An unmanned litter boat needs a removable top that keeps spray off its electronics and carries its sensors. Datum: x aft from midships, y from the centreline, z up from the keels.

- The hull flange's top is at z 344, under a seal 3 thick when squeezed. The flange's root line is y ±490 amidships and ±450 at x -711. It is straight at stern x 715 and hollow at the bow, x -603 on the centreline. The flange ends 46 outside that line, and a rub rail grips its edge and the deck's together.
- M5 screws 22 outside that line: sides x -677, -582, -416, -327, -151, 111, 386, 495, 671; ends y ±146, ±402. Those at x -327, -151, 495 and 671 also hold carrying handles, which stand on the deck's flange. Those at x -677, -582, 495 and 671 and at y ±402 hold roller plates under the hull's flange.
- Clear an electronics box: x -260 to 40, y ±200, up to z 426.
- Sensor plinths at x 0 and 372, y 0: four M4 each, at 45° to the axes on radii 58 and 54, with an 18 mm lead passage 20 aft of the centre. A 14 mm hole at the centre lets the sensor's M6 screw in from below. The lidar's foot is at z 480.
- 22 mm buttons at (480, 345) and (560, 260).
- Sun, salt, -5 to 50 °C; 100 a year.

A shell this wide with one open side suits thermoforming, and 100 a year suits a single tool. ASA sheet, 5.2 mm as formed, stands sunlight without paint.

A skirt leaning 9° rises from the flange to a ledge at z 402, so the part releases from the tool. Above it, two cheeks lean 36° to shoulders near z 486. Between them the top dips to z 455 on the centreline. It is also arched lengthwise, so water in the valley runs to bow and stern. The curves stiffen the sheet without ribs.

The tightest spot is over the box's front edge, where the underside clears it by about 7 mm. The valley brings the deck within 27 mm of the lidar's foot, so its plinth stays low. On the outer face, inside and outside corners have radii of at least 12 mm, so the hot sheet isn't drawn thin. The flange's edge and all holes are cut after forming.

The part in CadQuery (millimetres):

```python
"""Deck."""

import math
import cadquery as cq

WALL, DECK_WALL = 6, 5.2
FLANGE_Z, FLANGE_W, FLANGE_CORNER = 338, 46, 34
SEAL_GAP = 3
DECK_Z = FLANGE_Z + WALL + SEAL_GAP
DECK_TOP = DECK_Z + DECK_WALL
BEAM_HALF, STEM_X, STEM_Y, BOW_X, STERN_X = 490, -711, 450, -603, 715  # plan at the flange
SIDE_R = (STEM_X ** 2 + (BEAM_HALF - STEM_Y) ** 2) / (2 * (BEAM_HALF - STEM_Y))
BOW_R = (STEM_Y ** 2 + (BOW_X - STEM_X) ** 2) / (2 * (BOW_X - STEM_X))
SKIRT_DRAFT = 9
DECK_ROOT_R = 12
LEDGE_R = 13
DECK_CORNER = 26
DECK_GATHER = 0.9  # radii on the sheet's free inner side come out tighter, by 0.5 to 3.5 times this
LEDGE_Z, DOME_BOW, DOME_TIP, DOME_STERN, DOME_TIP_Y, DOME_HALF = 402, -555, -645, 670, 420, 458
VALLEY_Z, VALLEY_ROUND, SHOULDER_Z, SHOULDER_Y, SHOULDER_R = 455, 40, 486, 395, 14
CHEEK_LEAN, DOME_FULLNESS = 36, 0.2  # the deck is fuller aft than forward
M4_FREE = 4.5
M5_FREE = 5.5
BOLT_OUT = 22  # bolt line, outside the skirt
SIDE_BOLTS, END_BOLTS, CORNER_BOLT_Y, BOW_CORNER_BOLT_X = (-416, 111, 386), 146, 402, (-677, -582)
HANDLE_X = (-239, 583)
HANDLE_BOLTS = 176
LIDAR_X = 0
LIDAR_BOLT_R = 58
GNSS_X = 372
GNSS_BOLT_R = 54
DECK_LEAD_D = 18
DECK_LEAD_X = 20
ACCESS_D = 14
STOP_AT, POWER_AT, BUTTON_HOLE = (480, 345), (560, 260), 22.5  # 22 mm panel holes
SIDES = (-1, 1)  # port, starboard


def sin(a):
    return math.sin(math.radians(a))


def cos(a):
    return math.cos(math.radians(a))


def tan(a):
    return math.tan(math.radians(a))


def side_y(x, out=0.0):
    """Half breadth at x of the flange's root line, moved outward by out."""
    return BEAM_HALF - SIDE_R + math.sqrt((SIDE_R + out) ** 2 - x * x)


def bow_x(y, out=0.0):
    return BOW_X - BOW_R + math.sqrt((BOW_R - out) ** 2 - y * y)


def plan(z, side, bow, stern, corner):
    """The boat's outline: bowed sides, hollow bow and straight stern, each moved outward."""
    x, aft = STEM_X, STERN_X + stern
    for _ in range(20):
        y = side_y(x, side)
        x = bow_x(y, bow)
    outline = (
        cq.Workplane("XY", origin=(0, 0, z))
        .moveTo(x, -y)
        .threePointArc((0, -side_y(0, side)), (aft, -side_y(aft, side)))
        .lineTo(aft, side_y(aft, side))
        .threePointArc((0, side_y(0, side)), (x, y))
        .threePointArc((bow_x(0, bow), 0), (x, -y))
        .close()
        .val()
    )
    return outline.fillet2D(corner, outline.Vertices())


def rim(z, out, height):
    """A slab from z with an outline parallel to the flange's edge."""
    outline = plan(z, out, out, out, max(FLANGE_CORNER + out - FLANGE_W, 8 + out / 2))
    return cq.Workplane(obj=cq.Solid.extrudeLinear(outline, [], cq.Vector(0, 0, height)))


def corner_arc(before, at, after, radius):
    """Start, middle and end of the arc that rounds a corner."""
    at = cq.Vector(at)
    a, b = (cq.Vector(before) - at).normalized(), (cq.Vector(after) - at).normalized()
    half = math.acos(a.dot(b)) / 2
    return (
        at + a * (radius / math.tan(half)),
        at + (a + b).normalized() * (radius / math.sin(half) - radius),
        at + b * (radius / math.tan(half)),
    )


def drills(holes, depth):
    """Drill bodies for a list of ((point, normal), diameter), through a wall under the point."""
    return cq.Compound.makeCompound(
        [cq.Solid.makeCylinder(d / 2, depth + 2, point - normal * (depth + 1), normal) for (point, normal), d in holes]
    )


def flange_bolts():
    return [(x, s * side_y(x, BOLT_OUT)) for s in SIDES for x in SIDE_BOLTS] + [
        (x, s * END_BOLTS) for s in SIDES for x in (bow_x(END_BOLTS, BOLT_OUT), STERN_X + BOLT_OUT)
    ]


def handle_bolt(x, s, end):
    """A handle stands on the chord between its two bolts."""
    a, b = (cq.Vector(at, s * side_y(at, BOLT_OUT), 0) for at in (x - HANDLE_BOLTS / 2, x + HANDLE_BOLTS / 2))
    bolt = (a + b) * 0.5 + (b - a).normalized() * (end * HANDLE_BOLTS / 2)
    return bolt.x, bolt.y


def roller_plate_bolts(stern):
    """The three bolts of a starboard roller plate, from the boat's end round to its side; aft, the last two are the handle's."""
    if stern:
        return [(STERN_X + BOLT_OUT, CORNER_BOLT_Y), *(handle_bolt(HANDLE_X[1], 1, end) for end in (1, -1))]
    return [(bow_x(CORNER_BOLT_Y, BOLT_OUT), CORNER_BOLT_Y), *((x, side_y(x, BOLT_OUT)) for x in BOW_CORNER_BOLT_X)]


HANDLE_ONLY_BOLTS, SHARED_BOLTS = ([handle_bolt(x, s, end) for s in SIDES for end in (-1, 1)] for x in HANDLE_X)
CORNER_BOLTS = [(x, s * y) for s in SIDES for x, y in roller_plate_bolts(False) + roller_plate_bolts(True)[:1]]
FLANGE_HOLES = flange_bolts() + CORNER_BOLTS + HANDLE_ONLY_BOLTS + SHARED_BOLTS


def dome_z(x, y):
    """The deck's top: arched lengthwise, with a shallow valley between the shoulders."""
    front = DOME_BOW + (DOME_TIP - DOME_BOW) * (y / DOME_TIP_Y) ** 2
    u = (2 * x - front - DOME_STERN) / (DOME_STERN - front)
    outward = (math.hypot(y, VALLEY_ROUND) - VALLEY_ROUND) / (math.hypot(SHOULDER_Y, VALLEY_ROUND) - VALLEY_ROUND)
    crown = VALLEY_Z - LEDGE_Z + (SHOULDER_Z - VALLEY_Z) * outward
    return LEDGE_Z + crown * (1 - u * u) * (1 + DOME_FULLNESS * (u + u * u))


def dome_normal(x, y):
    return cq.Vector(
        dome_z(x - 0.5, y) - dome_z(x + 0.5, y), dome_z(x, y - 0.5) - dome_z(x, y + 0.5), 1
    ).normalized()


def upright(x, y, z):
    return cq.Vector(x, y, z), cq.Vector(0, 0, 1)


def deck_seat(x, y):
    """The place of a screw or fitting whose axis is the normal."""
    return cq.Vector(x, y, dome_z(x, y)), dome_normal(x, y)


def base_bolts(x, radius):
    return [deck_seat(x + radius * cos(a), radius * sin(a)) for a in (45, 135, 225, 315)]


BASE_BOLTS = base_bolts(LIDAR_X, LIDAR_BOLT_R) + base_bolts(GNSS_X, GNSS_BOLT_R)
BUTTON_SEATS = [deck_seat(*STOP_AT), deck_seat(*POWER_AT)]
DECK_HOLES = [
    *((place, M4_FREE) for place in BASE_BOLTS),
    *((place, BUTTON_HOLE) for place in BUTTON_SEATS),
    *(
        (upright(x + off, 0, dome_z(x + off, 0)), d)
        for x in (LIDAR_X, GNSS_X)
        for off, d in ((0, ACCESS_D), (DECK_LEAD_X, DECK_LEAD_D))
    ),
]


def inner_edges(body, z):
    """Round the opening of the flat face at this height."""
    face = body.faces("|Z").filter(lambda f: abs(f.Center().z - z) < 0.01).val()
    return body.newObject(face.innerWires()[0].Edges())


def skirt_plan(z, inset):
    out = -(z - DECK_TOP) * tan(SKIRT_DRAFT) - inset / cos(SKIRT_DRAFT)
    return plan(z, out, out, out, DECK_CORNER + out)


def dome_section(x, inset):
    """Across the deck at x: a leaning cheek, the shoulder's radius and the dished top, to both sides."""
    def top(y):
        return dome_z(x, y) - inset / dome_normal(x, y).z

    def cheek(z):
        return DOME_HALF - (DOME_HALF - DOME_TIP_Y) * (x / DOME_TIP) ** 2 - (z - LEDGE_Z) * tan(CHEEK_LEAN) - inset / cos(CHEEK_LEAN)

    def other(p):
        return cq.Vector(-p.x, p.y, 0)

    shoulder, foot = SHOULDER_Y, (cheek(DECK_Z), DECK_Z)
    for _ in range(8):
        shoulder = cheek(top(shoulder))
    arc = corner_arc(
        foot,
        (shoulder, top(shoulder)),
        (shoulder - 10, top(shoulder - 10)),
        SHOULDER_R - inset - (DECK_GATHER if inset else 0),
    )
    shares = (0, 0.06, 0.14, 0.3, 0.6, 1)
    half = [cq.Vector(share * arc[2].x, top(share * arc[2].x), 0) for share in shares[:-1]] + [arc[2]]
    across = half[::-1] + [other(p) for p in half[1:]]
    return (
        cq.Workplane("YZ", origin=(x, 0, 0))
        .moveTo(*foot)
        .lineTo(arc[0].x, arc[0].y)
        .threePointArc(arc[1], arc[2])
        .spline(across, parameters=[-t for t in shares[:0:-1]] + list(shares))
        .threePointArc(other(arc[1]), other(arc[0]))
        .lineTo(-foot[0], foot[1])
        .close()
        .val()
    )


def dome(inset):
    return cq.Workplane(obj=cq.Solid.makeLoft([dome_section(x, inset) for x in range(-685, 696, 92)]))


def deck_body(inset):
    gather = DECK_GATHER if inset else 0
    skirt = cq.Solid.makeLoft([skirt_plan(DECK_Z - 10, inset), skirt_plan(LEDGE_Z - inset, inset)], True)
    above_ledge = cq.Workplane("XY", origin=(0, 0, LEDGE_Z - inset - 1)).box(2000, 2000, 300, centered=(True, True, False))
    body = (
        cq.Workplane(obj=skirt)
        .faces(">Z")
        .edges()
        .fillet(LEDGE_R - inset - gather / 2)
        .union(dome(inset).intersect(above_ledge))
        .union(rim(DECK_TOP - inset, FLANGE_W + 30, -20))
    )
    body = inner_edges(body, LEDGE_Z - inset).fillet(DECK_ROOT_R + inset - 3.5 * gather)
    return inner_edges(body, DECK_TOP - inset).fillet(DECK_ROOT_R + inset - 1.4 * gather)


deck = (
    deck_body(0)
    .cut(deck_body(DECK_WALL))
    .intersect(rim(DECK_Z - 1, FLANGE_W, 200))
    .cut(cq.Workplane(obj=drills([(upright(x, y, DECK_TOP), M5_FREE) for x, y in FLANGE_HOLES] + DECK_HOLES, DECK_WALL)))
)

result = deck
```
